- Carries one side of a robotic mower's bumper and lets it move 7 mm straight back.
- Datum: back wall of its tunnel, on the cover plate that forms the floor; x forward, z up, mm.
- Tunnel: 16.9 wide at the floor, 16.6 at the roof, 16 high, open at the front from x 98. Grit and water get in.
- A fixed peg hangs 6 down from the roof, x 69 to 87, 4.2 wide. It must end the travel both ways.
- A spring of 14 outside diameter with a rubber buffer inside, centred at z 7, pushes on the slider's rear face at x 28 with up to 215 N.
- Bumper: rests on the slider's top at x 123, held by a 3.9 screw from below; in a knock it pushes on the front end at x 130.
- A magnet 8 × 3 faces a sensor above the roof at x 44 when the bumper is at rest.
- 60,000 a year.

Running wet and unlubricated in grit calls for a plastic that slides well and does not swell. Acetal does both, and moulding gives all the pockets in one shot.

The block is 102 mm long, 16.3 wide and 15.5 high. Its sides taper with the tunnel, so the play is 0.6 mm across at every height and 0.5 mm under the roof, enough for grit to pass. About 70 mm of it stays in the tunnel at rest, which keeps it from cocking.

The peg runs in a slot 25 mm long; less the peg's 18 mm, that leaves the 7 mm of travel. The slot's front wall takes the last of a knock, so a rib backs it. Other pockets from above keep the side walls near 2.7 mm and avoid sink marks.

The magnet presses into a seat 0.08 mm tight, flush with the top. The screw's head disappears in a bore from below and bears on 3.5 mm of material.

The part in build123d (millimetres):

```python
"""Bumper slider. The tunnel's back wall lies at x = 72, so x is 72 more than in the brief; it slides on z = 0."""

import math
from build123d import *

DRAFT = 1
CLEAR = 4.4
KEEL_Z = 88
GUIDE_W = 16.6
GUIDE_TOP_Z = 104
SLIDER_BACK_X, SLIDER_NOSE_X, SLIDER_SCREW_X, SLIDER_MAGNET_X, PEG_X, PEG_SIZE, BUMPER_TRAVEL = 100, 202, 195, 116, 150, (18, 4.2), 7
MAGNET_D = 8
MAGNET_T = 3
SLIDER_W, SLIDER_H = GUIDE_W - 0.3, GUIDE_TOP_Z - KEEL_Z - 0.5  # acetal does not swell, and the play passes grit
SEAT_PRESS = 0.08  # the magnet in its moulded seat; the tunnel's roof also keeps it in
UP = Vector(0, 0, 1)


def tan(degrees):
    return math.tan(math.radians(degrees))


def post(at, d, root, tip, draft=DRAFT):
    """A drafted round along z, d across at its tip and wider toward its root."""
    plane, h = Plane((at[0], at[1], root), z_dir=(0, 0, tip - root)), abs(tip - root)
    return Solid.make_cone(d / 2 + h * tan(draft), d / 2, h, plane) if draft else Solid.make_cylinder(d / 2, h, plane)


def bore(at, d, z0, z1):
    return post(at, d, z0, z1, 0)


def lead_in(at, d, mouth, way, size=0.5):
    """The chamfer at the mouth of a hole that runs along way (1: up)."""
    return post(at, d - 0.2, mouth - way * 0.1, mouth + way * (size + 0.1), 45)


def outline(points, radius, z=0.0, inset=0.0):
    """A convex polygon (counter-clockwise) with round corners, moved in by inset."""
    corners = [Vector(x, y, z) for x, y in points]
    ways = [(b - a).normalized() for a, b in zip(corners, corners[1:] + corners[:1])]
    r, arcs = max(radius - inset, 0.4), []
    for k, corner in enumerate(corners):
        n0, n1 = UP.cross(ways[k - 1]), UP.cross(ways[k])
        centre = corner + (n0 + n1) * ((r + inset) / (1 + n0.dot(n1)))
        arcs.append([centre - n.normalized() * r for n in (n0, n0 + n1, n1)])
    return Wire([e for a, b in zip(arcs, arcs[1:] + arcs[:1]) for e in (Edge.make_three_point_arc(*a), Edge.make_line(a[2], b[0]))])


def rectangle(at, length, width):
    return [(at[0] + i * length / 2, at[1] + j * width / 2) for i, j in ((1, -1), (1, 1), (-1, 1), (-1, -1))]


def block(points, radius, root, tip, draft=DRAFT, inset=0.0):
    """A drafted prism on a rounded polygon, at size at its root and narrower toward its tip."""
    if not draft:
        return Solid.extrude(Face(outline(points, radius, root, inset)), (0, 0, tip - root))
    return Solid.make_loft([outline(points, radius, root, inset), outline(points, radius, tip, inset + abs(tip - root) * tan(draft))], ruled=True)


def rib(a, b, t, root, tip, draft=0.5):
    """A drafted rib from a to b, t thick at its tip."""
    length, h = math.dist(a[:2], b[:2]), abs(tip - root)
    grow = h * tan(draft)
    with BuildPart() as wedge:
        with BuildSketch(Plane.XY.offset(root)):
            Rectangle(length + 2 * grow, t + 2 * grow)
        with BuildSketch(Plane.XY.offset(tip)):
            Rectangle(length, t)
        loft(ruled=True)
    return wedge.part.solid().rotate(Axis.Z, math.degrees(math.atan2(b[1] - a[1], b[0] - a[0]))).translate(((a[0] + b[0]) / 2, (a[1] + b[1]) / 2, 0))


def magnet_seat(at, mouth, way, play=0.1, sunk=0.0):
    return bore(at, MAGNET_D + play, mouth, mouth + way * (MAGNET_T + sunk)).fuse(lead_in(at, MAGNET_D + play, mouth, way, 0.3))


slot = (PEG_X - PEG_SIZE[0] / 2, PEG_X + PEG_SIZE[0] / 2 + BUMPER_TRAVEL)
pockets = [(SLIDER_BACK_X + 3, SLIDER_MAGNET_X - 6), (SLIDER_MAGNET_X + 6, slot[0] - 3), slot, (slot[1] + 3, SLIDER_SCREW_X - 7)]
with BuildPart() as slider:
    add(block(rectangle(((SLIDER_BACK_X + SLIDER_NOSE_X) / 2, 0), SLIDER_NOSE_X - SLIDER_BACK_X, SLIDER_W), 2, 0, SLIDER_H, 0.5))
    add([block(rectangle(((a + b) / 2, 0), b - a, SLIDER_W - 5.4), 1, SLIDER_H + 0.1, 2.7, 0.5) for a, b in pockets], mode=Mode.SUBTRACT)
    add(rib((slot[1] + 2, 0), (SLIDER_SCREW_X - 6, 0), 2, 2, SLIDER_H))  # it backs the wall that meets the stop
    magnet, screw = (SLIDER_MAGNET_X, 0), (SLIDER_SCREW_X, 0)
    add([magnet_seat(magnet, SLIDER_H, -1, -SEAT_PRESS), block(rectangle(magnet, 7, SLIDER_W - 5.4), 2, -0.1, SLIDER_H - MAGNET_T - 2.5), post(screw, 8.6, -0.1, SLIDER_H - 3.5), bore(screw, CLEAR, 0, 20)], mode=Mode.SUBTRACT)

result = slider.part
```
